Between a child's forearm and the hard shell of a prosthetic hand, this piece spreads the pressure and is worn against the skin all day. The shell's roof is flat inside, 16.9 mm wide at 18 mm behind the wrist axis and 28.5 mm wide at 86 mm, and turns down into the sides with a 17 mm radius; strap slots begin 16.5 mm below the roof, the roof is notched back to 14.3 mm behind the axis, and the shell ends at 88 mm. Its two ears, which carry the wrist, reach back to 19.7 mm behind the axis; their flat inner faces are 47.2 mm apart and stand about 2 mm inside the side walls. A 20 x 34 mm muscle sensor, centred 66 mm behind the axis, hangs 3.5 mm below the roof and must touch the skin, and 12 pieces are needed a year.

Skin comfort asks for something soft, and the sensor limits how thick it may be. With 3 mm foam the electrodes still stand 0.5 mm proud.

The blank is laser cut from sheet, which needs no die for 12 a year, then its two sides are warmed and laid over a former. The roof stays flat and each side bends about one line, so the sheet does not have to stretch two ways.

The sides wrap 78 degrees round the corners and end about 14 mm below the roof, 2.4 mm clear of the strap slots. A full quarter turn would reach 17 mm down and cover their upper edge. The liner runs from 18 to 86 mm behind the wrist, clear of the notches in front and 2 mm short of the shell's rear edge. The window is 20.6 x 34.6 mm, 0.3 mm clear of the sensor all round.

With whole corners, the sides would not clear the shell's ears. Their ends are square to the slanting bend lines, so the front corners would reach forward to 16.6 mm behind the axis and run into the ears, over 3.1 mm of length and up to 1.7 mm deep; the foam would bunch there and press on the skin. The blank therefore lacks a rectangle at the front corner of each side, 4 mm along the side's lower edge and 5.9 mm up its front edge. The ear would overlap a whole side up to 4.8 mm above its lower edge, measured round the outside of the bend, so the cut leaves 1.1 mm there and 0.9 mm behind the ear. A slanting cut between the same two points would leave foam on the ear.

The model, in build123d:

```python
"""Arm liner. The wrist axis is at Y = 0 and the elbow toward -Y. The underside of the liner's own roof is at Z = 0, and the shell's roof lies on it at Z = 3."""

from math import hypot
from build123d import *

PLAY = 0.3
FOAM_T = 3
WRIST_HALF = 27.6
GAUNTLET_Y, GAUNTLET_REAR_HALF = (-7.5, -88), 34.5
GAUNTLET_R = 20
GAUNTLET_WALL = 3
FLARE = (GAUNTLET_REAR_HALF - WRIST_HALF) / (GAUNTLET_Y[0] - GAUNTLET_Y[1])
LINER_Y, LINER_WRAP = (-18, -86), 78
CORNER_CUT = (4, 20)  # at the front of each side's lower edge: its length, and its degrees of the wrap
EMG_SIZE = (20, 34, 4.5)
EMG_Y = -66
EMG_WINDOW = (EMG_SIZE[0] + 2 * PLAY, EMG_SIZE[1] + 2 * PLAY, 2 + PLAY)


def gauntlet_half(y):
    return WRIST_HALF + FLARE * (GAUNTLET_Y[0] - y)


def liner_corners():
    """Where the liner's flat roof ends and its right side begins to curve: front and rear."""
    return [Vector(gauntlet_half(y) - GAUNTLET_R * hypot(1, FLARE), y) for y in LINER_Y]


front, rear = liner_corners()
along = (front - rear).normalized()
with BuildPart() as part:
    with BuildSketch(Plane(rear, x_dir=along, z_dir=along.cross(Vector(0, 0, 1)))):
        Rectangle((front - rear).length, FOAM_T, align=Align.MIN)
    revolve(axis=Axis(rear - Vector(0, 0, GAUNTLET_R - GAUNTLET_WALL - FOAM_T), along), revolution_arc=LINER_WRAP)
    # The side's front corner is cut away, clear of the shell's ear
    with BuildSketch(Plane(front - Vector(0, 0, GAUNTLET_R - GAUNTLET_WALL - FOAM_T), x_dir=(0, 0, 1), z_dir=along)):
        Polygon((0, 0), *[Vector(GAUNTLET_R, 0).rotate(Axis.Z, angle) for angle in (LINER_WRAP - CORNER_CUT[1], LINER_WRAP + 5)], align=None)
    extrude(amount=CORNER_CUT[0], both=True, mode=Mode.SUBTRACT)
    mirror(about=Plane.YZ)
    with BuildSketch():
        Polygon(rear, front, (-front.X, front.Y), (-rear.X, rear.Y), align=None)
    extrude(amount=FOAM_T)
    with BuildSketch(Plane.XY.offset(FOAM_T)):
        with Locations((0, EMG_Y)):
            RectangleRounded(*EMG_WINDOW)
    extrude(amount=-FOAM_T - 1, mode=Mode.SUBTRACT)

result = part.part
```
